- Holds the top of a spray boom under a drone's motor pod.
- Datum: the pod's flat underside, on the boom's upright axis.
- Pod: two blind M3 threads, 5.5 mm deep, 15 mm either side of the axis, between cooling fins. Cover as few fins as possible.
- Boom: a square laminate tube, 20 mm outside with a 1.5 mm wall and 4 mm outer corners. It is too thin to screw into.
- The boom weighs about 0.25 kg, with its centre 200 mm down. At 3 g sideways that is 1.5 N m.
- Vibration, spray, and knocks from stubble.
- 4,000 a year.

The tube's wall won't hold a screw, so the mount goes inside it and is glued. A square spigot, 16.9 mm wide and 20 mm long, fills the 17 mm hole with a thin gap for adhesive, stops the boom from turning, and gives some 1,200 mm² of joint.

It is moulded in PA6-GF30. A 12 mm core leaves walls of about 2.5 mm, so the spigot cools evenly and doesn't sink away from the glue. At its root 1.5 N m makes less than 3 MPa.

The flange is 24 × 40 mm and 5.3 mm thick: just enough for the screws at ±15 mm, and little more than the tube's own width across the fins. Sideways, the boom pries over the flange's edge, 12 mm from the screws. That pulls on the pair with about 125 N, which is light for M3. Through 5.3 mm of flange, M3 × 10 screws reach 4.7 mm into the pod's 5.5 mm of thread; longer ones would bottom before they clamp.

The part in build123d (millimetres):

```python
"""Boom mount, drawn upside down: the pod's underside is at z = -MOUNT_T, and the spigot points up."""

from math import radians, tan
from build123d import *

DRAFT = 1.5
M3_CLEAR = 3.4
BOOM_SCREW_Y = 15
MOUNT_T = 5.3
DROP_W = 20
DROP_WALL = 1.5
SPIGOT_L = 20


def inset(points, by):
    """An anticlockwise outline with every side moved inward."""
    moved = []
    for before, here, after in zip(points[-1:] + points, points, points[1:] + points[:1]):
        a, b = (Vector(here) - Vector(before)).normalized(), (Vector(after) - Vector(here)).normalized()
        step = Vector(0, 0, 1).cross(a + b) * (by / (1 + a.dot(b)))
        moved.append((here[0] + step.X, here[1] + step.Y))
    return moved


def outline(points, radius=0, plane=Plane.XY):
    turning = sum(a[0] * b[1] - a[1] * b[0] for a, b in zip(points, points[1:] + points[:1]))
    with BuildSketch(plane) as sketch:
        Polygon(*(points if turning > 0 else points[::-1]), align=None)
        if radius:
            fillet(sketch.vertices(), radius)
    return sketch.sketch


def corners(x0, x1, y0, y1):
    return [(x0, y0), (x1, y0), (x1, y1), (x0, y1)]


def lofted(*sections):
    with BuildPart() as body:
        loft(sections, ruled=True)
    return body.part


def drafted(points, *levels, radius=0, plane=Plane.XY, angle=DRAFT):
    """A prism that has its full size on the plane and leans in on both sides of it."""
    lean = [abs(level) * tan(radians(angle)) for level in levels]
    return lofted(*(outline(inset(points, by), radius and radius - by, plane.offset(level)) for level, by in zip(levels, lean)))


def cut(*tools):
    for tool in tools:
        add(tool, mode=Mode.SUBTRACT)


def boom_spigot():
    half = DROP_W / 2 - DROP_WALL - 0.05
    return drafted(corners(-half, half, -half, half), 0, SPIGOT_L, radius=3, angle=0.6)


def spigot_core(depth):
    return drafted(corners(-6, 6, -6, 6), 0, -depth, radius=2, plane=Plane.XY.offset(SPIGOT_L), angle=1)


with BuildPart() as mount:
    with BuildSketch():
        RectangleRounded(24, 2 * BOOM_SCREW_Y + 10, 8)
    extrude(amount=-MOUNT_T)
    add(boom_spigot())
    cut(spigot_core(SPIGOT_L + MOUNT_T - 2.5))
    with GridLocations(0, 2 * BOOM_SCREW_Y, 1, 2):
        Hole(M3_CLEAR / 2)

result = mount.part
```
